Halfway along the front and rear of a heavy machine's frame, a levelling foot has to push up on the sill. Design the plate that goes between them.

Above it lies the sill, a box tube 50 mm wide with 3 mm walls. Below it comes a threaded steel boss, 40 mm in diameter, welded on. The foot's M16 stem passes up through boss and plate into the tube when the machine is let down on its castors. The stem's axis is 28 mm in from the tube's outer face.

The machine weighs up to 850 kg. On a bad floor the two middle feet may carry all of it, so take 4.2 kN on one plate. The floor gets wet with solvent and cleaning water. 240 a year.

The tube's 3 mm floor can't take a foot in its middle, so the plate has to carry 4.2 kN out towards the two side walls, 47 mm apart between their centres. Taken as a point load, that bends the plate with 4,200 × 47/4 = 49,400 N·mm.

I make it 60 × 48 mm and 10 mm thick. Across the hole, 43 mm of width remains, with a section modulus of 717 mm³, so the stress is 69 MPa. At 5 mm thick it would be about 275 MPa, past the yield of S235.

The 17 mm hole clears the M16 stem, since the boss holds the thread. Centred on the stem, it leaves room for the boss's weld but starts 1 mm inside the tube's outer wall, so the sill's weld there bridges the gap. Corners are rounded to 4 mm. It is laser cut in one pass, welded to sill and boss, and powder coated afterwards.

The model, in build123d:

```python
"""Middle plate."""

import math
from build123d import *

UP = Vector(0, 0, 1)
RIGHT = Vector(1, 0, 0)
BACK = Vector(0, 1, 0)
CUT = Mode.SUBTRACT
FOOT_PLATE_T = 10


def aim(at, way, x_dir=None):
    """A place whose z axis points along way."""
    return Plane(origin=at, z_dir=way, x_dir=x_dir).location


def span(size, middle=0):
    return middle - size / 2, middle + size / 2


SKETCH_PLANE = {"x": (Plane.YZ, RIGHT), "y": (Plane.XZ, BACK), "z": (Plane.XY, UP)}


def corners(us, vs, radius=0):
    return [(us[0], vs[0], radius), (us[1], vs[0], radius), (us[1], vs[1], radius), (us[0], vs[1], radius)]


def sketch(points):
    """A face through corners (u, v) or (u, v, radius)."""
    spots, ends, edges = [Vector(p[0], p[1]) for p in points], [], []
    for k, (corner, p) in enumerate(zip(spots, points)):
        radius = p[2] if len(p) > 2 else 0
        before, after = (spots[k - 1] - corner).normalized(), (spots[(k + 1) % len(spots)] - corner).normalized()
        half_angle = math.radians(before.get_angle(after)) / 2
        setback = radius / math.tan(half_angle)
        ends.append((corner + before * setback, corner + after * setback))
        if radius:
            crown = corner + (before + after).normalized() * (radius / math.sin(half_angle) - radius)
            edges.append(Edge.make_three_point_arc(ends[-1][0], crown, ends[-1][1]))
    edges += [Edge.make_line(ends[k - 1][1], ends[k][0]) for k in range(len(ends)) if (ends[k - 1][1] - ends[k][0]).length > 1e-6]
    return Face(Wire.combine(edges)[0])


def prism(axis, points, along, mode=Mode.ADD):
    """Extrudes the sketch through points along x, y or z; the points give the other two coordinates."""
    plane, way = SKETCH_PLANE[axis]
    extrude(Pos(way * min(along)) * plane.location * sketch(points), amount=abs(along[1] - along[0]), dir=way, mode=mode)


def block(xs, ys, zs, radius=0, mode=Mode.ADD):
    prism("z", corners(xs, ys, radius), zs, mode)


def rod(d, along, at=(0, 0, 0), way=UP, mode=Mode.ADD):
    with Locations(aim(at, way) * Pos(0, 0, sum(along) / 2)):
        Cylinder(d / 2, abs(along[1] - along[0]), mode=mode)


def bore(d, along, at=(0, 0, 0), way=UP):
    rod(d, along, at, way, CUT)


with BuildPart() as plate:
    block(span(60), span(48), span(FOOT_PLATE_T), 4)
    bore(17, span(FOOT_PLATE_T))

result = plate.part
```
